Seal the joint between a robot's cast base and its rear cover against coolant mist and splashes. The cover comes off for service.

Heights are from the floor, widths from the middle. Both faces share a barrel-shaped outline: half width 64 at height 230, 95 at 122 and 54 at 19, joined by an arc on each side, with R7 corners. The top edge rises 1.3 mm to its middle and the bottom edge drops 1.1 mm. The base's land is 11 mm wide, with Ø13 bosses round six M4 screws at (±56, 221), (±88, 119) and (±52, 29). The cover's rim is 4.5 mm wide, with larger bosses. The joint should close to 1.2 mm. We build 300 a year.

A flat gasket suits two machined faces and needs no groove in either casting. NBR stands up to coolant and oil. Laser-cut from sheet, it needs no cutting die at 300 a year.

The sheet is 1.5 mm thick, so closing the joint to 1.2 mm squeezes it by 20 %.

The outside follows the castings' outline. The strip is 9 mm wide: it covers the cover's 4.5 mm rim with room for careless placing, and stops 2 mm short of the land's inner edge, so it does not hang into the opening.

The screws lie 7 to 9 mm in from the outline, so their holes would break out of a plain 9 mm strip. A Ø12 pad round each Ø4.5 hole closes it, and stays within the Ø13 boss. The pads also locate the gasket on its screws.

The part in OpenSCAD (millimetres):

```openscad
// Rear gasket.

$fn = 96;

DRAFT = 1.2;
SLOPE = tan(DRAFT);
GASKET_SHEET = 1.5;
CLEAR = 4.5;  // M4 clearance hole
REAR_LOW = 19;
REAR_TOP = 230;
REAR_SIDE = [[64, REAR_TOP], [95, 122], [54, REAR_LOW]];  // the bowed flank: half width, height
REAR_RIM = 11;
COVER_SCREWS = [[56, 221], [88, 119], [52, 29]];
COVER_HOLES = [for (p = COVER_SCREWS, way = [1, -1]) [way * p[0], p[1]]];

// Centre of the circle through three points.
function arc_centre(a, b, c) =
    let (
        p = b - a,
        q = c - b,
        m = (b * b - a * a) / 2,
        n = (c * c - b * b) / 2
    )
    [m * q[1] - n * p[1], n * p[0] - m * q[0]] / (p[0] * q[1] - p[1] * q[0]);

// The rear housing's barrel-shaped outline; from the middle the roof falls and the floor rises by the draft.
module rear_section(inset = 0, corner = 7) {
    top = REAR_SIDE[0];
    low = REAR_SIDE[2];
    centre = arc_centre(top, REAR_SIDE[1], low);
    radius = norm(top - centre);
    wide = radius + centre[0] + 5;  // roof and floor run out past the flanks

    offset(r = corner)
        offset(delta = -inset - corner)
            intersection() {
                polygon([
                    [0, low[1] - low[0] * SLOPE],
                    [wide, low[1] + (wide - low[0]) * SLOPE],
                    [wide, top[1] - (wide - top[0]) * SLOPE],
                    [0, top[1] + top[0] * SLOPE],
                    [-wide, top[1] - (wide - top[0]) * SLOPE],
                    [-wide, low[1] + (wide - low[0]) * SLOPE]
                ]);
                translate(centre) circle(r = radius, $fn = 360);
                translate([-centre[0], centre[1]]) circle(r = radius, $fn = 360);
            }
}

module gasket() {
    linear_extrude(height = GASKET_SHEET)
        difference() {
            union() {
                difference() {
                    rear_section();
                    rear_section(REAR_RIM - 2, 4);
                }
                for (p = COVER_HOLES) translate(p) circle(r = 6);
            }
            for (p = COVER_HOLES) translate(p) circle(d = CLEAR);
        }
}

gasket();
```
